Two identical handles, one turned over, work the jaws of a one-hand bolt cutter. Datum: their common pivot, x rearward, y outward, tool shut.

- Common pivot: 4.94 mm pin. Each handle swings 19°.
- Jaw tail: 5.5 mm thick, on a rivet at (-15.5, 12) with a 4.94 mm shank and a 4 mm tenon; it pushes back with up to 2.5 kN.
- Hand: 300 N at x = 130.
- A return spring round the pivot, 15.6 mm across and 5.5 mm high, has 1.6 mm wire legs that push each handle outward near x = 75.
- An M3 x 8 screw (3 mm head, 2.4 mm lock nut) in one handle must meet the other when shut, with travel left for wear.
- A plastic grip, 16.4 mm thick and ending at x = 140, pushes on from the rear and must not pull off.
- At the pivot, at most 15 mm thick overall.
- Wet outdoor use; 200,000 a year.

Folding 2 mm S355 strip into a channel gives a stiff lever that also straddles the jaw tail and houses the spring. The cold-forming grade takes inside bends of 1.6 and 1.8 mm. Cheeks 5.8 mm apart clear the tail and the coil.

Behind the pivot ear the section modulus is about 152 mm³: 300 × 112 / 152 = 221 MPa.

One ear steps out 2.15 mm and the other stays flat. Turned over, each stepped ear covers the other handle's flat one, and the stack is 14.1 mm thick. With 0.1 mm of end play and the pin's heads, 2.2 and 1.1 mm high, the pivot comes to 17.5 mm and misses the 15 mm limit. Each stepped ear must be counterbored 7.6 mm wide and 0.8 mm deep, the pin's shank shortened by 1.6 mm and its higher head lowered to 1.1 mm: 17.5 - 1.6 - 1.1 = 14.8 mm. The 1.2 mm of hole left in that ear then bears half of the pivot's 2.8 kN: 1400 / (4.94 × 1.2) = 236 MPa, below the steel's 355 MPa. A round-cornered relief ends the step at the front. The tail lobe runs into the back with a 3 mm radius, because that corner is in tension at every cut.

A tab folded across the channel at x = 25.2 is tapped M3. Shut, the two tabs are 7.2 mm apart, which leaves 1.8 mm beyond screw head and nut. The rear tang tapers, and two 0.5 mm barbs on each cheek hold the grip. Black paint guards the steel against rust; the holes are kept free of it, and are greased instead.

The model, in CadQuery:

```python
"""Handle."""

from math import cos, radians, sin, tan
import cadquery as cq

TAIL = (34, 12)  # tail rivet, on the jaw
ARM = (-15.5, TAIL[1])  # tail rivet, on the handle, from the centre rivet
HANDLE_HOLE = 5
TENON_HOLE = 4
JAW_T = 5.5
SHEET, BEND_R, TIGHT_R, GAP = 2, 1.8, 1.6, JAW_T + 0.3
SIDE = GAP / 2 + SHEET
BACK, BACK_START, INNER = 21.5, -11.3, 7.2
FOLD = BACK - SHEET - BEND_R
LOBE_ROOT_R = 3  # the tail lobes run round into the back, for this corner is in tension at every cut
FOLD_START = BACK_START - LOBE_ROOT_R
TANG_START, TANG_END, TANG_DRAFT = 35, 110, 0.5  # a wedge that seats in the grip's drafted socket
TANG_INNER = INNER + 2 * (TANG_END - TANG_START) * tan(radians(TANG_DRAFT))
BARBS_X, BARB_H, BARB_FACE, BARB_RAMP = (85, 95), 0.5, 0.3, 3  # teeth on the tang that keep the grip on
EAR_R, LOBE_R, UPPER_SLANT, LOWER_SLANT = 5.8, 5.5, 40, 32.8  # degrees of the ears' rear edges
LOWER_EAR_R, LOWER_RAKE = 4.8, 7.5  # the flat ear's nose turns under the other handle's step; degrees of its front edge
JOGGLE, JOGGLE_SLOPE, JOGGLE_LEAN = SHEET + 0.15, 35, 6  # the upper ear's step is straight, from a relief to the ear's rear root
RELIEF_W, RELIEF_Y = SHEET, 10.5  # only as deep as the step's root, for the tail lobe hangs on what is left
TAB_X, TAB_W, TAB_CORNER = 25.2, 10, 1
TAB_FACE = INNER - TIGHT_R - SHEET  # when shut, the stop screw spans from tab to tab
STOP_D = 3


def rounded(rows):
    """A sketch from corners (x, y, radius)."""
    points = [cq.Vector(x, y) for x, y, _ in rows]
    face = cq.Face.makeFromWires(cq.Wire.makePolygon(points, close=True))
    for point, (_, _, radius) in zip(points, rows):
        if radius:
            corner = min(face.Vertices(), key=lambda v: (v.Center() - point).Length)
            face = face.fillet2D(radius, [corner])
    return cq.Sketch().face(face.outerWire())


def thicken(face, amount):
    """A plate that reaches the amount to each side of a face."""
    front, rear = [cq.Solid.makeSolid(face.thicken(t).Shells()[0]) for t in (amount, -amount)]
    return cq.Workplane(obj=front).union(cq.Workplane(obj=rear))


def barb(x):
    """Corners of one tooth on the tang's tapered edge: steep side to the front, ramp to the rear."""
    rise = 2 * tan(radians(TANG_DRAFT))
    return [(x + dx, INNER + (x + dx - TANG_START) * rise - high, 0) for dx, high in ((-BARB_FACE, 0), (0, BARB_H), (BARB_RAMP, 0))]


def cheek(ear_r, rake, slant, relieved):
    """Corners of one side of the channel: tail lobe, ear, barbed tang."""
    reach, turn = ear_r / cos(radians(45 + (slant - rake) / 2)), radians(45 + (slant + rake) / 2)
    px, py = -reach * cos(turn), -reach * sin(turn)
    r = 0.45 * RELIEF_W
    notch = [(-EAR_R - RELIEF_W, INNER, r), (-EAR_R - RELIEF_W, RELIEF_Y, r), (-EAR_R, RELIEF_Y, r)] if relieved else [(-EAR_R, INNER, r)]
    return [(FOLD_START, FOLD, 0), (ARM[0] - LOBE_R, ARM[1] + LOBE_R - 0.3, 5), (ARM[0] - LOBE_R, ARM[1] - LOBE_R, LOBE_R),
            *notch, (px, py, ear_r), (px + (INNER - py) / tan(radians(slant)), INNER, 0),
            (TANG_START, INNER, 0), *[corner for x in BARBS_X for corner in barb(x)], (TANG_END, TANG_INNER, 3), (TANG_END, FOLD, 0)]


UPPER_CHEEK, LOWER_CHEEK = cheek(EAR_R, 0, UPPER_SLANT, True), cheek(LOWER_EAR_R, LOWER_RAKE, LOWER_SLANT, False)
EAR_END = UPPER_CHEEK[7][0]

# what lies beyond the step's root
ear_front = -EAR_R - RELIEF_W / 2
ear = (
    cq.Workplane("XY")
    .polyline([(EAR_END, INNER), (ear_front, INNER + (EAR_END - ear_front) * tan(radians(JOGGLE_LEAN))),
               (ear_front, -BACK), (EAR_END, -BACK)])
    .close()
    .extrude(2 * SIDE)
    .intersect(cq.Workplane("XY").placeSketch(rounded(UPPER_CHEEK)).extrude(2 * SIDE))
)

# back, with its flanges running on into the cheeks
handle = (
    cq.Workplane("YZ", origin=(FOLD_START, 0, 0))
    .placeSketch(rounded([
        (FOLD - SHEET, -SIDE, 0), (BACK, -SIDE, BEND_R + SHEET), (BACK, SIDE, BEND_R + SHEET), (FOLD - SHEET, SIDE, 0),
        (FOLD - SHEET, GAP / 2, 0), (BACK - SHEET, GAP / 2, BEND_R), (BACK - SHEET, -GAP / 2, BEND_R), (FOLD - SHEET, -GAP / 2, 0),
    ]))
    .extrude(TANG_END - FOLD_START)
)

# its front is punched round, square to the sheet
channel = (
    cq.Workplane("YZ", origin=(FOLD_START, 0, 0))
    .rect(2 * BACK - SHEET, 2 * SIDE - SHEET)
    .extrude(2 * LOBE_ROOT_R)
    .edges("|X and >Y")
    .fillet(BEND_R + SHEET / 2)
)
punch = cq.Workplane("XY", origin=(FOLD_START, FOLD + LOBE_ROOT_R, 0)).circle(LOBE_ROOT_R).extrude(SIDE, both=True)
for middle in channel.faces("%CYLINDER or >Y").vals():
    for face in middle.intersect(punch.val()).Faces():
        handle = handle.cut(thicken(face, 0.6 * SHEET))

# lower cheek
handle = handle.union(cq.Workplane("XY", origin=(0, 0, -SIDE)).placeSketch(rounded(LOWER_CHEEK)).extrude(SHEET))

# upper cheek, with a land under the tab's free end
land = (
    cq.Workplane("XY", origin=(TAB_X, INNER, GAP / 2))
    .rect(TAB_W, 2 * TIGHT_R)
    .extrude(SHEET)
    .edges("|Z")
    .fillet(TAB_CORNER)
)
upper = (
    cq.Workplane("XY", origin=(0, 0, GAP / 2))
    .placeSketch(rounded(UPPER_CHEEK))
    .extrude(SHEET)
    .cut(ear)
    .union(land)
)
handle = handle.union(upper)

# the upper ear steps over the other handle's
lean = radians(JOGGLE_LEAN)
across = cq.Plane(origin=(EAR_END, INNER, 0), xDir=(sin(lean), cos(lean), 0), normal=(cos(lean), -sin(lean), 0))
middle_r, z = TIGHT_R + SHEET / 2, SIDE - SHEET / 2
y = -middle_r * tan(radians(JOGGLE_SLOPE / 2))
step = (
    cq.Workplane(across)
    .placeSketch(rounded([
        (1, z, 0), (y, z, middle_r), (y - JOGGLE / tan(radians(JOGGLE_SLOPE)), z + JOGGLE, middle_r),
        (-BACK, z + JOGGLE, 0), (-BACK, 0, 0), (1, 0, 0),
    ]))
    .extrude(-2 * BACK)
)
tops = step.faces().filter(lambda f: f.normalAt().z > 0.1).vals()
for middle in sorted(tops, key=lambda f: f.Center().y)[:-1]:
    for face in middle.intersect(ear.val()).Faces():
        handle = handle.union(thicken(face, SHEET / 2))

# stop tab, folded up from the lower cheek
tab = (
    cq.Workplane("YZ", origin=(TAB_X, 0, 0))
    .placeSketch(rounded([
        (INNER + 1, -SIDE, 0), (INNER + 1, -GAP / 2, 0), (TAB_FACE + SHEET, -GAP / 2, TIGHT_R),
        (TAB_FACE + SHEET, SIDE, 0), (TAB_FACE, SIDE, 0), (TAB_FACE, -SIDE, TIGHT_R + SHEET),
    ]))
    .extrude(TAB_W / 2, both=True)
    .edges("|Y and >Z")
    .fillet(TAB_CORNER)
)
handle = handle.union(tab)

# rivet holes and the stop screw's hole
handle = (
    handle
    .copyWorkplane(cq.Workplane("XY", origin=(0, 0, 2 * SIDE)))
    .hole(HANDLE_HOLE)
    .copyWorkplane(cq.Workplane("XY", origin=(0, 0, SIDE)))
    .pushPoints([ARM])
    .cboreHole(TENON_HOLE, HANDLE_HOLE, SIDE)
    .cut(cq.Workplane("XZ", origin=(TAB_X, TAB_FACE, 0)).circle(STOP_D / 2).extrude(TAB_FACE - INNER))
)

result = handle
```
